Design the post between two processor modules that sit side by side in a rack switch. Their faceplates stop on it, their captive screws thread into it, and their ejector levers pull against its back.

Datum: the post's middle plane, its front face, and the modules' underside.

- Captive M3 screws arrive 6.4 mm left and right of the middle, 26 mm up, and reach 4.8 mm in.
- Lever claws need a flat face 5.2 mm behind the front, from 9.9 mm off the middle inward. They come within 5.9 mm of the middle, at 1.2 to 3.1 mm height.
- Each claw pulls forward with 50 N.
- Behind, two steel dividers stand with inner faces 8.4 mm apart. Between 20 and 34 mm from the front they can take countersunk M3 × 6 screws at any height; the heads lie within the 1.2 mm sheet.
- A shelf closes the space 45.2 mm up.
- 2,000 a year.

The faces the brief lists form a T: a head for faceplates and claws, and a stem between the dividers. That is one constant section, so I extrude it in 6063-T6, saw it to 44.4 mm, and drill and tap it in a jig.

The head is 19.8 mm wide and 5.2 mm thick, so the captive screws' 4.8 mm stays inside it. The stem is 8.4 mm thick, which keeps it 1.7 mm clear of the claws. Even if a claw loads only its own 1.9 mm strip at the head's very edge, the stress is 50 × 5.7 / (1.9 × 5.2² / 6) = 33 MPa, far below the alloy's yield.

The stem ends 33 mm behind the front and takes two screws from each side. Each enters 4.8 mm, and two from opposite sides would meet in 8.4 mm. So the holes sit at different heights, 8.4 and 32.4 mm on the left, 15.4 and 38.4 mm on the right, and are tapped right through.

CAD program (CadQuery, mm):

```python
"""Centre nut rail. x = 0 is its middle plane and y = 0 its front face; z counts from the chassis's underside, and the modules' underside lies at z = 124.6."""

import cadquery as cq

T = 1.21
FACE_Y = 7
SEAT_Y = FACE_Y + T
M3 = 3
CARD_W, CARD_H, SUPERVISOR_W, SUPERVISOR_H = 398, 38.8, 198.6, 44
HALF_X = (CARD_W - SUPERVISOR_W) / 2         # middle of each processor module (supervisor), off the post's middle
CARD_GAP = 1.2
SLOT_Z = [4.6 + (CARD_H + CARD_GAP) * i for i in range(4)]
THUMB_IN, SUPERVISOR_THUMB_Z = 6, 26
WALL_IN = 5
RAIL_IN = 9.5
RAIL_HEAD = 5.2
RAIL_DEPTH = 33
RAIL_SCREW_Y = 35
SHELF_Z = SLOT_Z[3] + SUPERVISOR_H + CARD_GAP

DIVIDER_X = HALF_X - SUPERVISOR_W / 2 + WALL_IN
CENTRE_SCREW_Z = {-1: (133, 157), 1: (140, 163)}
CENTRE_SCREWS = [(RAIL_SCREW_Y - SEAT_Y, z) for s in (-1, 1) for z in CENTRE_SCREW_Z[s]]

CENTRE_RAIL_Z = (SLOT_Z[3] + 0.2, SHELF_Z - 0.6)
CENTRE_HEAD, CENTRE_STEM, CENTRE_THUMB = DIVIDER_X - WALL_IN + RAIL_IN, DIVIDER_X - T, DIVIDER_X - WALL_IN + THUMB_IN
CENTRE_SECTION = [(s * x, y) for s in (1, -1) for x, y in
                  [(CENTRE_HEAD, 0), (CENTRE_HEAD, RAIL_HEAD), (CENTRE_STEM, RAIL_HEAD), (CENTRE_STEM, RAIL_DEPTH)][::s]]

rail = (
    cq.Workplane("XY")
    .workplane(offset=CENTRE_RAIL_Z[0])
    .polyline(CENTRE_SECTION)
    .close()
    .extrude(CENTRE_RAIL_Z[1] - CENTRE_RAIL_Z[0])
)
thumb_holes = (
    cq.Workplane("XZ")
    .pushPoints([(s * CENTRE_THUMB, SLOT_Z[3] + SUPERVISOR_THUMB_Z) for s in (-1, 1)])
    .circle(M3 / 2)
    .extrude(-RAIL_HEAD)
)
screw_holes = (
    cq.Workplane("YZ")
    .pushPoints(CENTRE_SCREWS)
    .circle(M3 / 2)
    .extrude(DIVIDER_X, both=True)
)

result = rail.cut(thumb_holes).cut(screw_holes)
```
